A small indoor robot has two driven wheels inside its body. This part closes one wheel off from boards, cables and a belt, against thrown dust and scraps. Datum: axle, at the middle of the tread; x outward, y along travel, z up.

- Tyre 90 diameter, 35 wide. The hub's 34 mm nose ends at x = 25. A 54 mm hub cap, screwed on last, turns with it from x = 21 to 30.
- Fixed axle block, x = -63 to -47, 50 long in y, top at z = 17. In its top are M5 screw heads, 8.5 wide, at y = ±12, and free M3 threads at y = ±20.5, all at x = -55.
- An upright chassis flange, x = -44 to -41, ends at z = -7. The floor is at z = -30.
- Free radius above the axle: 49.5. Outer shell at x = 25.
- At y = -49 a bracket's lower edge falls from z = 12 at x = -22 to axle height at x = -46.
- It goes on from above, over the mounted wheel. The same piece serves both sides; 6,000 a year.

The part must drop over a finished wheel, so it is a hood open at the foot. That also suits moulding: ABS, 1.5 mm thick, with the core drawn out downward and 1 degree of draft on the sides.

Its outside radius is 49, which leaves 2.5 mm round the tyre. Inboard it narrows towards 43, because the bracket there comes down to axle height and a full-width arch would touch it.

The outer side has an opening of 29 radius, 2 mm clear of the hub cap. It runs on down to the foot, or the hub's nose would block the way in. The inner side is open round the axle block and ends 0.5 mm above the chassis flange, which closes the rest.

A 2 mm tab lies on the axle block. Two M3 screws hold it, and 9.5 mm holes let the M5 heads through. The part fits the other wheel when turned half round.

CAD program (CadQuery, mm):

```python
"""Wheel arch. Its inner side stands over the chassis's flange and round the axle block, its outer side round the hub cap.

The origin is on the ground, midway between the two wheels: the brief's datum is at x = 160, z = 45.
"""

import math
import cadquery as cq

WHEEL_D = 90
AXLE_Z = WHEEL_D / 2
TRACK = 320
BODY_W = 380
SKIRT_Z = 12
WALL = 3
RIB_DRAFT = 1
ROOT_R = 0.75
CAP_D = 54
CLEAR = {2: 2.2, 3: 3.4, 4: 4.5, 5: 5.5, 6: 6.6}  # ISO 273 clearance holes
PLATE_T = 3
CHASSIS_Z = SKIRT_Z + WALL
CHASSIS_W = 238
FLANGE_Z = 38
CAP_Z = (BODY_W - TRACK) / 2
AXLE_FLATS = 10
AXLE_FLATS_Z = -55
BLOCK_W = 16
BLOCK_SCREW_Y = 12
AXLE_CAP_T = 12
AXLE_CAP_TOP = AXLE_Z + AXLE_FLATS / 2 + AXLE_CAP_T
ARCH_T, ARCH_Z, ARCH_XS, ARCH_GAP = 1.5, CHASSIS_Z + 0.4, (114, 184), 0.5
ARCH_R, ARCH_NECK_R, ARCH_NECK_X = 49, 43, 138  # it narrows inboard, past the bracket
ARCH_TAB_W, ARCH_TAB_T, ARCH_SCREW_Y, ARCH_HEAD_HOLE = 49, 2, 20.5, 9.5


def polar(radius, degrees, about=(0, 0)):
    return about[0] + radius * math.cos(math.radians(degrees)), about[1] + radius * math.sin(math.radians(degrees))


def level(z):
    return cq.Workplane("XY", origin=(0, 0, z))


def arch(at, radius, centre, foot):
    """A round top about the height centre, on legs that spread by the draft down to foot."""
    x, z = polar(radius, RIB_DRAFT, (0, centre))
    spread = x + (z - foot) * math.tan(math.radians(RIB_DRAFT))
    return (
        cq.Workplane("YZ", origin=(at, 0, 0))
        .moveTo(-x, z)
        .lineTo(-spread, foot)
        .lineTo(spread, foot)
        .lineTo(x, z)
        .threePointArc((0, centre + radius), (-x, z))
        .close()
    )


BLOCK_X = TRACK / 2 + AXLE_FLATS_Z


def arch_form(inset=0):
    """The left wheel's arch as a full body, or with an inset the room in it."""
    inner, outer, top = ARCH_XS[0] + inset, ARCH_XS[1] - inset, AXLE_Z + ARCH_R + 1
    lean = (top - ARCH_Z) * math.tan(math.radians(RIB_DRAFT))
    sections = [
        arch(x, radius - inset, AXLE_Z, ARCH_Z).val()
        for x, radius in ((ARCH_XS[0] - 1, ARCH_NECK_R), (ARCH_NECK_X, ARCH_R), (ARCH_XS[1] + 1, ARCH_R))
    ]
    sides = (
        cq.Workplane("XZ")
        .polyline([(inner, ARCH_Z), (outer, ARCH_Z), (outer - lean, top), (inner + lean, top)])
        .close()
        .extrude(WHEEL_D, both=True)
    )
    return (
        cq.Workplane(obj=cq.Solid.makeLoft(sections, True))
        .intersect(sides)
        .faces("<X or >X")
        .edges("not <Z")
        .fillet(ARCH_T + ROOT_R - inset)
    )


def arch_porch():
    """The tab that lies on the axle block, with all that is under it."""
    tab = cq.Sketch().rect(ARCH_TAB_W, 2 * BLOCK_W - 2).vertices().fillet(3)
    return (
        cq.Workplane("YX", origin=(BLOCK_X + BLOCK_W / 2, 0, AXLE_CAP_TOP + ARCH_TAB_T))
        .placeSketch(tab)
        .extrude(AXLE_CAP_TOP + ARCH_TAB_T - ARCH_Z, taper=-RIB_DRAFT)
    )


def arch_notch():
    """The room for the chassis's flange."""
    return (
        cq.Workplane("YX", origin=(CHASSIS_W / 2 + ARCH_GAP - 3 * PLATE_T / 2, 0, FLANGE_Z + ARCH_GAP))
        .rect(2 * ARCH_R, 3 * PLATE_T)
        .extrude(FLANGE_Z + ARCH_GAP - ARCH_Z, taper=-RIB_DRAFT)
    )


tab_space = (
    level(AXLE_CAP_TOP)
    .center(BLOCK_X + BLOCK_W / 2, 0)
    .rect(3 * BLOCK_W, 2 * ARCH_TAB_W)
    .extrude(2 * ARCH_TAB_T)
)

housing = (
    arch_form()
    .union(arch_porch())
    .cut(arch_form(ARCH_T))
    .cut(arch_porch().cut(tab_space))
    .cut(arch_notch())
    .cut(arch(TRACK / 2, CAP_D / 2 + 2, AXLE_Z, ARCH_Z).extrude(CAP_Z))
)
for d, y in ((ARCH_HEAD_HOLE, BLOCK_SCREW_Y), (CLEAR[3], ARCH_SCREW_Y)):
    housing = housing.cut(
        level(AXLE_CAP_TOP)
        .pushPoints([(BLOCK_X, y), (BLOCK_X, -y)])
        .circle(d / 2)
        .extrude(2 * ARCH_TAB_T, both=True)
    )

result = housing
```
